Our 100 kg drone lands at up to 1.8 m/s of sink on two main wheels. Design the single spring that joins them to the pod; there are no dampers, and nothing may stay bent.

Heights are from the runway with the wheels unloaded, widths from the centreline. Two clamps with rubber pads hold the spring's top at 307 mm, centred 115 mm out. Each is 15 mm long and 87 mm wide inside; its height will be cut to your thickness. The pads do not hold it sideways. The axles are at 88 mm. Each bolts to an upright face 393.6 mm out with a 14 mm shank, and a 5 mm dowel sits 19 mm above it. The wheels' middles are 455 mm out.

The wheels may rise 100 mm before the propeller comes too near the ground. Stones and wet grass are normal. 100 a year.

Each wheel brings 100 x 1.8² / 4 = 81 J, and the spring must store it within 100 mm. One bent strip of 7075-T6 does this, and its middle bends too, since the clamps let it rock.

It is 12 mm thick and 84 mm wide at the clamps. I estimate 75 mm of travel and 2.16 kN a wheel. Over the 340 mm from clamp to wheel that gives 365 MPa, against a yield near 500. Towards the feet the moment falls, so the width tapers to 42 mm, which saves weight and lets the legs share the bending.

The blank is cut flat, then bent to inside radii of 268 and 123 mm, at least ten times the thickness, so the hard alloy does not crack. But cold bending leaves up to half the yield, 250 MPa, in the strip's faces. A landing opens the bends and adds up to 365 x 323 / 340 = 347 MPa there, which makes nearly 600, so the first hard landing would leave the legs a little open. Before use, each bow must therefore be pressed once to 90 mm of travel at the wheels, which takes the flat to 438 MPa, and be bent that little tighter beforehand, so that it comes out at the drawn shape. The only holes are at the feet, where the stress is lower. Four ears, 7 mm high, stand just inboard of the clamps and stop the bow from sliding sideways.

The model, in CadQuery:

```python
"""Gear bow."""

import math
import cadquery as cq


def sin(angle):
    return math.sin(math.radians(angle))


def cos(angle):
    return math.cos(math.radians(angle))


SLOT = 0.2  # play between an ear and its clamp
GEAR_Z = 307
WHEEL_X = 455
WHEEL_D = 176
BOW_THICK, BOW_WIDTH, BOW_FLAT, BOW_FOOT = 12, (84, 42), 132, 64
BOW_R, BOW_SWEEP, BOW_STRAIGHT, KNEE_R = 280, 60, 2, 135
GEAR_BOLT_X = 115
CLAMP_WIDTH = 15
BOW_EAR = (7, 8, 24)  # high, and long at tip and root: the ears bear on the clamps and hold the bow sideways
AXLE_SHANK = 14
DOWEL_UP = 19

LEG_X = BOW_FLAT + BOW_R * sin(BOW_SWEEP) + BOW_STRAIGHT * cos(BOW_SWEEP) + KNEE_R * (1 - sin(BOW_SWEEP))
AXLE_Z = WHEEL_D / 2


def bow_face(depth):
    """Points along a face of the bow's left leg, from the flat to the foot."""
    at = lambda x, z, r, angle: (x + (r - depth) * sin(angle), z + (r - depth) * cos(angle))
    big = (BOW_FLAT, GEAR_Z - BOW_R, BOW_R)
    small = (LEG_X - KNEE_R, big[1] + (BOW_R - KNEE_R) * cos(BOW_SWEEP) - BOW_STRAIGHT * sin(BOW_SWEEP), KNEE_R)
    return [at(*big, BOW_SWEEP * k / 2) for k in range(3)] + [at(*small, BOW_SWEEP + (90 - BOW_SWEEP) * k / 2) for k in range(3)] + [(LEG_X - depth, BOW_FOOT)]


BOW_RADII = (BOW_R - BOW_THICK / 2, KNEE_R - BOW_THICK / 2)
BOW_RUNS = (BOW_RADII[0] * math.radians(BOW_SWEEP), BOW_STRAIGHT, BOW_RADII[1] * math.radians(90 - BOW_SWEEP), bow_face(BOW_THICK / 2)[5][1] - BOW_FOOT)


def bow_half_width(s):
    """s runs along the middle of a leg, from the flat; the blank tapers evenly."""
    return (BOW_WIDTH[0] + (BOW_WIDTH[1] - BOW_WIDTH[0]) * s / sum(BOW_RUNS)) / 2


def bow_edge(s):
    """A frame on the rear edge of the left leg: x along the leg, y aft."""
    place, left = cq.Location((BOW_FLAT, 0, GEAR_Z - BOW_THICK / 2)), s
    for run, radius in zip(BOW_RUNS[:3], (BOW_RADII[0], 0, BOW_RADII[1])):
        step = min(max(left, 0), run)
        if radius:
            turn = cq.Location((0, 0, 0), (0, 1, 0), math.degrees(step / radius))
            place = place * cq.Location((0, 0, -radius)) * turn * cq.Location((0, 0, radius))
        else:
            place = place * cq.Location((step, 0, 0))
        left -= step
    return place * cq.Location((left, bow_half_width(s), 0))


def bow_ear():
    """In plan, on the flat, just inboard of the clamps."""
    (high, tip, root), x, y = BOW_EAR, GEAR_BOLT_X - CLAMP_WIDTH / 2 - SLOT, BOW_WIDTH[0] / 2
    return [(x + 1, y - 1), (x + 1, y), (x, y + 1), (x, y + high), (x - tip, y + high), (x - root, y), (x - root, y - 1)]


outer, inner = bow_face(0), bow_face(BOW_THICK)
leg = (
    cq.Workplane("XZ")
    .moveTo(0, GEAR_Z)
    .lineTo(*outer[0])
    .threePointArc(outer[1], outer[2])
    .lineTo(*outer[3])
    .threePointArc(outer[4], outer[5])
    .lineTo(*outer[6])
    .lineTo(*inner[6])
    .lineTo(*inner[5])
    .threePointArc(inner[4], inner[3])
    .lineTo(*inner[2])
    .threePointArc(inner[1], inner[0])
    .lineTo(0, GEAR_Z - BOW_THICK)
    .close()
    .extrude(BOW_WIDTH[0] / 2, both=True)
)

section = cq.Wire.makePolygon(
    [cq.Vector(0, y, z) for y, z in ((0, -BOW_THICK), (40, -BOW_THICK), (40, BOW_THICK), (0, BOW_THICK))],
    close=True,
)
taper = cq.Workplane(obj=cq.Solid.makeLoft([section.moved(bow_edge(sum(BOW_RUNS) * k / 24)) for k in range(-1, 26)]))
leg = leg.cut(taper).cut(taper.mirror("XZ"))

ear = cq.Workplane("XY", origin=(0, 0, GEAR_Z)).polyline(bow_ear()).close().extrude(-BOW_THICK)
leg = leg.union(ear).union(ear.mirror("XZ"))

bow = leg.mirror("YZ", union=True)
for d, z in ((AXLE_SHANK, AXLE_Z), (5, AXLE_Z + DOWEL_UP)):
    bow = bow.cut(cq.Workplane("YZ").moveTo(0, z).circle(d / 2).extrude(WHEEL_X, both=True))

result = bow
```
